This is the cylinder of a scooter's gas-charged oil damper, with one mounting eye. Distances run from its open end.
- Eye centre: 73.5 mm. Bushes with 14.1 mm shanks, 6.8 mm long, press in from both sides; their flanges stand 14 mm apart. The fork leaves 13 mm round the centre.
- Seal head: M24 x 1, seated 7.5 mm deep. Its O-ring enters a 20 mm bore.
- Piston and floating piston run in that bore. The floating piston's 19.9 mm rim stops at 56 mm; its 15.5 mm crown, a shallow cone, reaches 4 mm further.
- Spring collar: M28 x 1.5, 8 mm long, working between 32 and 44 mm. It comes off over the eye.
- Gas port: M5 x 4 set screw, flush, squeezing a 4.2 x 3 mm rubber pellet by 0.45 mm.
- Loads: 200 bar; 6,000 N on the collar; at the eye, 10,000 N push and 6,000 N pull.
- 20,000 a year.

Cylinder and eye are one piece of 6061-T6, turned from bar, so no joint between them has to carry the 10,000 N. The bore is honed and hard anodised for the pistons to run in.

Behind the M28 thread the wall is only 2.5 mm, and 200 bar gives 91 MPa of hoop stress there, where the alloy bears 275. The outside drops there to 25 mm and then to the 21.5 mm eye, so the collar, about 26.4 mm inside its thread, passes over. Flats 14 mm apart seat the bush flanges and run out at 45 degrees.

Inside, a 2 mm relief ends the M24 thread, and a cone from 21 to 20 mm leads the O-ring in. At 56 mm a narrow shoulder stops the floating piston's rim, and a 16 mm recess with a drill-point floor takes its crown. A 5 mm hole carries the gas on to the port, which is drilled at 63 mm into the round side of the neck, between the flats, so that the screw lies flush.

The part in CadQuery (millimetres):

```python
"""Body."""

from math import radians, sqrt, tan
import cadquery as cq

CENTRES = 125
EDGE = 0.3  # broken edges
POINT = tan(radians(20)) / 2  # length of a 140 degree drill point for each mm of diameter
EYE_D, EYE_FLATS = 21.5, 14
EYE_BORE, EYE_MOUTH = 14, 15
DOME_R, EYE_TIP = 11.5, 10.5
BODY_X, BODY_D = 51.5, 27.5
BODY_EYE = CENTRES - BODY_X
THREAD_D = 28
THREAD_FROM = 18
THREAD_TO = 50.5
STEP_D, STEP_TO, FLATS_FROM = 25, 58, 62.5
BORE, BORE_L, BORE_DRILL = 20, 56, 18
RECESS_D, RECESS_L, GAS_D, GAS_L = 16, 58, 5, 64
FILL_AT, FILL_D, FILL_P, FILL_L, FILL_HOLE = 63, 5, 0.8, 4, 1.5  # M5, flush under the neck, with threadlocker
PELLET_D, PELLET_T, PELLET_SQUEEZE = FILL_D - FILL_P, 3, 0.45  # the gas is charged and gauged through it by a hollow needle
FILL_TOP = EYE_D / 2 - EDGE
PELLET_AT = FILL_TOP - FILL_L - PELLET_T + PELLET_SQUEEZE
HEAD_D = 24
HEAD_SEAT = 7.5
HEAD_RELIEF = 2
DOME_FROM, DOME_TIP_D = sqrt(DOME_R**2 - EYE_D**2 / 4), 2 * sqrt(DOME_R**2 - EYE_TIP**2)


def land(d, z0, z1, first=0, last=0):
    """A stretch of outline at one diameter, with a chamfer at either end (negative in a bore)."""
    start = [(d - 2 * first, z0), (d, z0 + abs(first))] if first else [(d, z0)]
    return start + ([(d, z1 - abs(last)), (d - 2 * last, z1)] if last else [(d, z1)])


def section(outline):
    """The open half section from the axis at z = 0 along an outline of diameters."""
    return cq.Workplane("XZ").polyline([(0, 0)] + [(d / 2, z) for d, z in outline])


def turned(profile):
    """The profile closed and revolved about the Z axis."""
    return profile.close().revolve(360, (0, 0, 0), (0, 1, 0))


BODY_FRONT = land(BODY_D, 0, THREAD_FROM - 0.25, EDGE) + [(THREAD_D, THREAD_FROM)]
BODY_REAR = ([(THREAD_D, THREAD_TO - 1), (THREAD_D - 2, THREAD_TO)] + land(STEP_D, THREAD_TO, STEP_TO, 0, 0.6)
             + land(EYE_D, STEP_TO, BODY_EYE + DOME_FROM))
HEAD = (land(HEAD_D, 0, HEAD_SEAT - HEAD_RELIEF, -EDGE)
        + land(HEAD_D + 0.2, HEAD_SEAT - HEAD_RELIEF, HEAD_SEAT))
CYLINDER = [(BORE + 1, HEAD_SEAT)] + land(BORE, HEAD_SEAT + 1.2, BORE_L)  # with a lead-in for the O-rings
FILL_TAP_TO = FILL_TOP - FILL_L - 1.5 * FILL_P

# outside, with the domed end of the eye
body = turned(
    section(BODY_FRONT + BODY_REAR)
    .threePointArc(
        (DOME_R * sqrt(0.5), BODY_EYE + DOME_R * sqrt(0.5)),
        (DOME_TIP_D / 2, BODY_EYE + EYE_TIP),
    )
    .lineTo(0, BODY_EYE + EYE_TIP)
)

# bore, recess and gas passage, with their drill points
body = body.cut(turned(section(HEAD + CYLINDER + [(0, BORE_L)])))
for d, depth in ((BORE_DRILL, BORE_L), (RECESS_D, RECESS_L), (GAS_D, GAS_L)):
    body = body.cut(turned(section([(d, 0), (d, depth), (0, depth + d * POINT)])))

# flats, which run out at 45 degrees
flat, ramp, end = EYE_FLATS / 2, (EYE_D - EYE_FLATS) / 2 + 0.1, BODY_EYE + DOME_R
flats = (
    cq.Workplane("XZ")
    .polyline([(flat, FLATS_FROM), (flat + ramp, FLATS_FROM - ramp), (flat + ramp, end), (flat, end)])
    .close()
    .extrude(EYE_D, both=True)
)
body = body.cut(flats).cut(flats.mirror("YZ"))

# eye, countersunk from both flats
for plane, side in (("YZ", 1), ("ZY", -1)):
    body = body.copyWorkplane(
        cq.Workplane(plane, origin=(side * EYE_FLATS / 2, 0, BODY_EYE))
    ).cskHole(EYE_BORE, EYE_MOUTH, 90)

for d, floor in ((FILL_D, FILL_TAP_TO), (PELLET_D, PELLET_AT), (FILL_HOLE, 0)):  # gas port
    body = body.cut(cq.Workplane("XZ", origin=(0, -floor, FILL_AT)).circle(d / 2).extrude(EYE_D))

result = body
```
